Behind the flat tool plate of a gantry's vertical slide, the ball nut's housing and its shims stand 10 mm further forward than the guide blocks. This piece makes up the difference for the two blocks on one rail. From the midpoint between them, y along the rail, their steel faces are 44 mm wide and 50.5 mm long, centred at y ±57.5, each with M5 threads 32 mm apart across and 36 mm along. The tool plate has 5 mm pins at y ±25 that stand out 7 mm. Cutting puts up to 0.75 kN on a block, pushing, pulling or sideways. Two go in each machine, so 120 a year, and the pair must hold the tool plate parallel to the rails.

Both blocks need the same height, so one strip spans them: milled in one pass, it differs less from end to end than separate pads would from each other. It is milled from 6061-T6 flat bar in two set-ups, 44 mm wide, 165.5 mm long and 10 mm thick. A thicker strip on one rail would tilt the tool plate, so the two for one machine are faced side by side in the same clamping and kept as a pair, with at most 0.02 mm between the thickest and the thinnest place on the two. A taper that both share would tilt the plate too. A small error that is the same all over both does no harm, as the housing's shims take it up. The length runs from the outer end of one steel face to that of the other, 115 + 50.5 mm.

Eight 5.5 mm holes let the M5 screws pass from the tool plate into the blocks, so the strip is simply clamped and needs no threads. The 0.75 kN goes through it as pressure, through the screws as pull, or sideways by friction between the clamped faces.

A reamed hole at one pin and a slot along the strip at the other hold it straight on the tool plate while the screws go in. The slot takes up the error in the pins' spacing. Both go right through, with a lead-in at each end.

CAD program (CadQuery, mm):

```python
"""Block spacer."""

import cadquery as cq

CLEAR = {3: 3.4, 4: 4.5, 5: 5.5, 6: 6.6, 8: 9}
LEAD_IN = 0.5
DOWEL = 5
SLIP = 0.02
DOWEL_SLOT = 7  # of two dowels, one slips into a hole and one into a slot
GUIDE_H = 30
BLOCK_W = 44
BLOCK_STEEL = 50.5
BLOCK_ALONG = 36
BLOCK_ACROSS = 32
Z_BLOCKS = 115
Z_CENTRE = 25
Z_ABOVE = 21
SHIM_T = 1
CHANNEL_D = 7
SPACER_T = Z_CENTRE + Z_ABOVE + SHIM_T - CHANNEL_D - GUIDE_H
SPACER_L, SPACER_R, SPACER_PINS = Z_BLOCKS + BLOCK_STEEL, 3, 50


def grid(dx, dy, x=0, y=0):
    """The four corners of a hole pattern about x, y."""
    return [(x + i * dx / 2, y + j * dy / 2) for i in (-1, 1) for j in (-1, 1)]


SPACER_HOLES = [p for s in (-1, 1) for p in grid(BLOCK_ACROSS, BLOCK_ALONG, 0, s * Z_BLOCKS / 2)]
SPACER_PIN_HOLES = [(0, -SPACER_PINS / 2), (0, SPACER_PINS / 2)]

spacer = (
    cq.Workplane("XY")
    .box(BLOCK_W, SPACER_L, SPACER_T, centered=(True, True, False))
    .edges("|Z")
    .fillet(SPACER_R)
    .faces(">Z")
    .workplane()
    .pushPoints(SPACER_HOLES)
    .hole(CLEAR[5])
    .faces(">Z")
    .workplane()
    .pushPoints(SPACER_PIN_HOLES[:1])
    .hole(DOWEL + SLIP)
    .faces(">Z")
    .workplane()
    .pushPoints(SPACER_PIN_HOLES[1:])
    .slot2D(DOWEL_SLOT + SLIP, DOWEL + SLIP, 90)
    .cutThruAll()
)

# lead-ins at both ends of the dowel hole and slot
reach = SPACER_PINS / 2 + DOWEL_SLOT
spacer = (
    spacer.faces("|Z")
    .edges(cq.selectors.BoxSelector((-DOWEL, -reach, -1), (DOWEL, reach, SPACER_T + 1)))
    .chamfer(LEAD_IN)
)

result = spacer
```
